The lower shell of a hand-held infrared remote holds its board and cells. 100,000 a year. Origin at the nose, on the centre line, heights from the underside; mm.

- Face plate: 145.8 x 35.8 x 1.6, underside at 13. Its 4.6 bosses come down to 5.5 at (7.5, ±11) and (136, ±14.7), for 2.2 screws from below.
- Board: x 2.5 to 90.5, 34 wide, underside at 8.6; keys press on it.
- Two AAA cells at y = ±5.4, height 7.2. Their contact clips pinch walls 1.3 thick that end at height 9.8, with inner faces at x = 92.8 and 143. In front each cell has a clip 8 wide, at the rear one clip 19 wide serves both; behind the walls they reach down to height 4.5. The springs push each wall with 14 N for years.
- Door: x 92 to 143.8, 21.6 wide, 1.3 thick. Its latch at x = 117 is 10 wide and reaches y = 15.1, and at each end of it a barb 2.2 wide catches inside the floor, out to y = 16; lugs hook inside a 1.6 floor opposite.
- Diode: 3 across, looks out of the nose at height 5.5.
- Mould: one slide at most.

The face and board set the size: a tub of 148 x 38 x 14.6 mm with walls of 1.6 mm, moulded in ABS. A thin rim frames the face plate. Everything draws straight up or down except the diode's hole in the nose, which uses the one slide.

The clip walls are the weak spot. Alone, each would bend under 14 N at 5.6 mm above the floor: 78 N mm. The door's recess runs under 22 of the wall's 26.4 mm and leaves a neck of only 0.4 mm there, so the two ends, together 4.4 x 1.3 mm, would take most of it: up to 63 MPa, where ABS yields at about 45. ABS creeps under a stress that never stops. So braces 1.2 mm thick tie the front wall to the nearest board rib and the rear one to the tail. They stand beside and under the clips.

Ribs across the floor carry the board under the keys. Four towers with screw wells meet the face's bosses. The door lies in a recess, so it ends flush. Beside it is the latch's opening, with a notch for a fingernail.

The part in CadQuery (millimetres):

```python
"""Remote back."""

import math
import cadquery as cq

DRAFT, PIN_DRAFT = 0.75, 0.55   # ribs, towers, screw wells and the tub's walls; the cell bay's walls
SMALL_CLEAR = 2.5
REMOTE_L, REMOTE_W, REMOTE_H, REMOTE_WALL = 148, 38, 14.6, 1.6
FACE_Z = REMOTE_H - REMOTE_WALL
REMOTE_BOARD_Z = 8.6
REMOTE_BOARD_T = 1.2
MAT_Z = REMOTE_BOARD_Z + REMOTE_BOARD_T
REMOTE_SCREWS, REMOTE_TOWER_Z = [(7.5, 11), (7.5, -11), (136, 14.7), (136, -14.7)], 5.5
CELL_Y = 5.4
BAY_X = (92.8, 143)
BAY_WALL = 1.3
BOARD_RIB_X, BRACE_Y, BRACE_T, LOW_BRACE_Z = (25.5, 47, 63, 81), 10.6, 1.2, 4       # the braces of the bay's walls stand beside and under the contact clips
DOOR_X = (92, 143.8)
DOOR_W = 21.6
DOOR_T = 1.3
LATCH_X = 117
LATCH_W = 10
LATCH_Y = 15.1
BARB_W = 2.2
EMITTER_Z = 5.5


def rounded(x0, x1, width, radius, root, tip, taper=0):
    """A rounded block from the height root to the height tip; it narrows toward the tip by the draft."""
    outline = cq.Sketch().rect(x1 - x0, width).vertices().fillet(radius)
    return (
        cq.Workplane("XY", origin=((x0 + x1) / 2, 0, root))
        .placeSketch(outline)
        .extrude(tip - root, taper=taper)
    )


def ribs(spots, length, width, root, tip, taper=DRAFT):
    """Upright rectangular ribs, centred on the spots; they narrow toward the tip by the draft."""
    return (
        cq.Workplane("XY", origin=(0, 0, root))
        .pushPoints(spots)
        .rect(length, width)
        .extrude(tip - root, taper=taper)
    )


def pegs(spots, d, root, tip, taper=DRAFT):
    """Round bosses, or the holes of core pins: d across at the tip, and wider toward the root by the draft."""
    wide = d / 2 + (tip - root) * math.tan(math.radians(taper))
    return (
        cq.Workplane("XY", origin=(0, 0, root))
        .pushPoints(spots)
        .circle(wide)
        .extrude(tip - root, taper=taper)
    )


def remote_block(inset, root, tip, taper=0):
    return rounded(inset, REMOTE_L - inset, REMOTE_W - 2 * inset, 4 - inset, root, tip, taper)


def door_block(grow, root, tip):
    return rounded(DOOR_X[0] - grow, DOOR_X[1] + grow, DOOR_W + 2 * grow, 1 + grow, root, tip)


def make_remote_back():
    """A black tub, whose rim frames the white face."""
    floor, half = REMOTE_WALL, DOOR_W / 2 + 0.4
    back = (
        remote_block(0, REMOTE_H, 0, DRAFT)
        .faces("<Z").edges().fillet(1.2)
        .cut(remote_block(REMOTE_WALL, REMOTE_H, floor, DRAFT))
        .cut(remote_block(0.95, REMOTE_H, FACE_Z))
        .union(pegs(REMOTE_SCREWS, 7, floor - 0.2, REMOTE_TOWER_Z))
    )

    # cell bay: two walls for the contacts, the door's recess, and the opening of its latch with a notch for a fingernail
    bay_walls = [(BAY_X[0] - BAY_WALL / 2, 0), (BAY_X[1] + BAY_WALL / 2, 0)]
    mouth = door_block(0.2, DOOR_T, floor).intersect(
        cq.Workplane("XY", origin=((BAY_X[0] + BAY_X[1]) / 2, 0, 0))
        .box(BAY_X[1] - BAY_X[0], 2 * REMOTE_W, 2 * REMOTE_H)
    )
    back = (
        back.union(ribs(bay_walls, BAY_WALL, 2 * (half + 2), DOOR_T, MAT_Z, PIN_DRAFT))
        .cut(door_block(0.2, 0, DOOR_T))
        .cut(mouth)
    )
    for w, y in ((LATCH_W + 0.8, LATCH_Y + 0.2), (LATCH_W - 2 * BARB_W - 0.4, LATCH_Y + 1.8)):
        back = back.cut(ribs([(LATCH_X, y / 2)], w, y, 0, floor, taper=0))

    # ribs under the board
    back = back.union(ribs([(x, 0) for x in BOARD_RIB_X], 1.2, 32, floor, REMOTE_BOARD_Z))
    back = back.union(ribs([(14, 11), (14, -11)], 1.2, 10, floor, REMOTE_BOARD_Z))

    # braces take the push of the cells' springs from the bay's walls, to the last rib and to the tail
    nose = (BOARD_RIB_X[-1], BAY_X[0] - BAY_WALL / 2)
    tail = (BAY_X[1] + BAY_WALL / 2, REMOTE_L - REMOTE_WALL / 2)
    for (x0, x1), places, top in (
        (nose, (-BRACE_Y, 0, BRACE_Y), REMOTE_BOARD_Z),
        (tail, (-BRACE_Y, BRACE_Y), MAT_Z),
        (tail, (-CELL_Y, CELL_Y), LOW_BRACE_Z),
    ):
        back = back.union(ribs([((x0 + x1) / 2, y) for y in places], x1 - x0, BRACE_T, floor, top))

    emitter = cq.Workplane("YZ", origin=(0, 0, EMITTER_Z)).circle(2).extrude(2.5, both=True)
    return (
        back.cut(pegs(REMOTE_SCREWS, 4.6, 0, REMOTE_TOWER_Z - floor))
        .cut(pegs(REMOTE_SCREWS, SMALL_CLEAR, 0, REMOTE_TOWER_Z, taper=0))
        .cut(emitter)
    )


result = make_remote_back()
```
